This cap closes the rear bearing of a servo motor and carries the resolver. Take the rear face of the bearing's outer ring as zero, with distances counted rearward.

The ring is 62 outside and 52 inside and must be clamped forward without play. It sits in a 62.01 bore that runs on to a shield face at 5.5, where four M5 threads lie on a 79 circle, at 45 degrees to the x and y axes. A circlip in the bore stops the ring in front. The shaft is 30 across to station 5, with a circlip up to 39 across just behind the bearing, then 16.

The resolver's stator is 36.83 across. Its front face belongs at 11.5, true to the shaft, and it must turn for setting before two clamps with M3 screws on a 44 circle hold it. A plug socket needs one M3 at (40.5, 5), with x to the right and y up as seen from the rear.

The shaft pushes rearward with up to 690 N. Warm and dry. 5000 a year.

The cap must press on the bearing and not on the shield. Its spigot is therefore 6 long where the bore offers 5.5, and the flange stays 0.5 clear. Four M5 at 1.5 Nm give about 6 kN, far above the 690 N. The spigot's end, 54 to 61 across, takes that at under 10 MPa.

The spigot is 61.99 across and shares the bearing's bore, so it also centres the cap. The resolver's pilot, 36.84 and 1 deep, is turned with the cap held by that spigot, which keeps it true to the shaft. It is shallow, with a small lead-in, so the resolver turns easily.

The cap is die cast in A380. The inside is hollowed to 54 to clear the shaft's circlip, and narrows to a 31 hole for the shaft. The flange is 6 thick, which gives the M3 threads enough length. A raised land, 52 across, puts the resolver's face at 11.5.

The part in CadQuery (millimetres):

```python
"""Bearing cap. Its spigot clamps the rear bearing's outer ring against the circlip in front of it, so the ring has no end play and does not creep.

z = 0 is the front face of the flange, 6 behind the rear face of that ring; z points to the rear.
"""

from math import radians, tan
import cadquery as cq

REAR_LEN = 62
CORE_DRAFT = 1.5
RIB_DRAFT = 3
WALL = 5
STOCK = 0.6  # on faces that are machined
LEAD_IN = 0.5
REAR_BEARING = (30, 62, 16, 40, 52, 9)  # 6206, locating
REAR_FLOOR = REAR_LEN - WALL
LAND_H = 0.5
CAP_OD = 92
CAP_ID = 54
CAP_HOLE = 31
CAP_T = 6
CAP_LAND_D = 52
CAP_CIRCLE = 79
CAP_SPIGOT_D = REAR_BEARING[1] - 0.01  # h6
CAP_SEAT, CAP_TOP = REAR_LEN + LAND_H, CAP_T + LAND_H
CAP_GAP = 0.5  # under its flange, so that the spigot bears on the bearing
CAP_SPIGOT_H = CAP_SEAT + CAP_GAP - REAR_FLOOR
SCREW_HOLE = 5.5
RESOLVER_PILOT_D, RESOLVER_PILOT, RESOLVER_LEAD_IN = 36.84, 1, 0.3
CLAMP_CIRCLE = 44
CLAMP_SCREW_D = 3
FOOT_AT = (40.5, 5)


def slope(angle):
    return tan(radians(angle))


def turned(corners):
    """A half section of (radius, z) corners, revolved about z."""
    return cq.Workplane("XZ").polyline(corners).close().revolve(360, (0, 0, 0), (0, 1, 0))


def level(z):
    return cq.Workplane("XY", origin=(0, 0, z))


def seat(diameter, mouth, floor, lead_in=LEAD_IN):
    """A bore from its mouth to its floor, with a lead-in."""
    r, lead = diameter / 2, lead_in if floor > mouth else -lead_in
    return turned([(0, mouth), (r + lead_in, mouth), (r, mouth + lead), (r, floor), (0, floor)])


def bearing_cap_casting():
    rim, spigot, bore, land, hole = CAP_OD / 2, CAP_SPIGOT_D / 2 + STOCK, CAP_ID / 2, CAP_LAND_D / 2, CAP_HOLE / 2
    tip, top, lean = -CAP_SPIGOT_H - STOCK, CAP_TOP + STOCK, CAP_T * slope(RIB_DRAFT)
    casting = turned([
        (hole, -STOCK), (bore - lean, -STOCK), (bore, tip), (spigot - lean / 2, tip), (spigot, -STOCK), (rim, -STOCK),
        (rim - lean / 2, CAP_T), (land, CAP_T), (land - lean, top), (hole + lean, top),
    ])
    for radius, size in ((bore - lean, 1), (rim - lean / 2, 0.6)):
        casting = casting.edges("%CIRCLE").filter(lambda e: abs(e.radius() - radius) < 1e-3).fillet(size)

    # screw holes, narrowing towards the front
    r, depth = (SCREW_HOLE + lean) / 2, CAP_T + STOCK
    core = cq.Solid.makeCone(r, r - depth * slope(CORE_DRAFT), depth, cq.Vector(0, 0, CAP_T), cq.Vector(0, 0, -1))
    cores = cq.Workplane("XY").polarArray(CAP_CIRCLE / 2, 45, 360, 4).eachpoint(lambda place: core.moved(place))
    return casting.cut(cores)


r, tip = CAP_SPIGOT_D / 2, -CAP_SPIGOT_H
cap = bearing_cap_casting()
# flange face and spigot
cap = cap.cut(turned([(0, tip - 1), (CAP_OD, tip - 1), (CAP_OD, 0), (r, 0), (r, tip + LEAD_IN), (r - LEAD_IN, tip), (0, tip)]))
# resolver seat; threads for its clamps and for the socket
cap = (
    cap.cut(level(CAP_TOP).circle(CAP_OD / 2).extrude(2 * STOCK))
    .cut(seat(RESOLVER_PILOT_D, CAP_TOP, CAP_TOP - RESOLVER_PILOT, RESOLVER_LEAD_IN))
    .cut(level(CAP_TOP).polarArray(CLAMP_CIRCLE / 2, 0, 360, 2).circle(CLAMP_SCREW_D / 2).extrude(-(CAP_TOP + STOCK)))
    .cut(level(CAP_T).pushPoints([FOOT_AT]).circle(CLAMP_SCREW_D / 2).extrude(-CAP_T))
)

result = cap
```
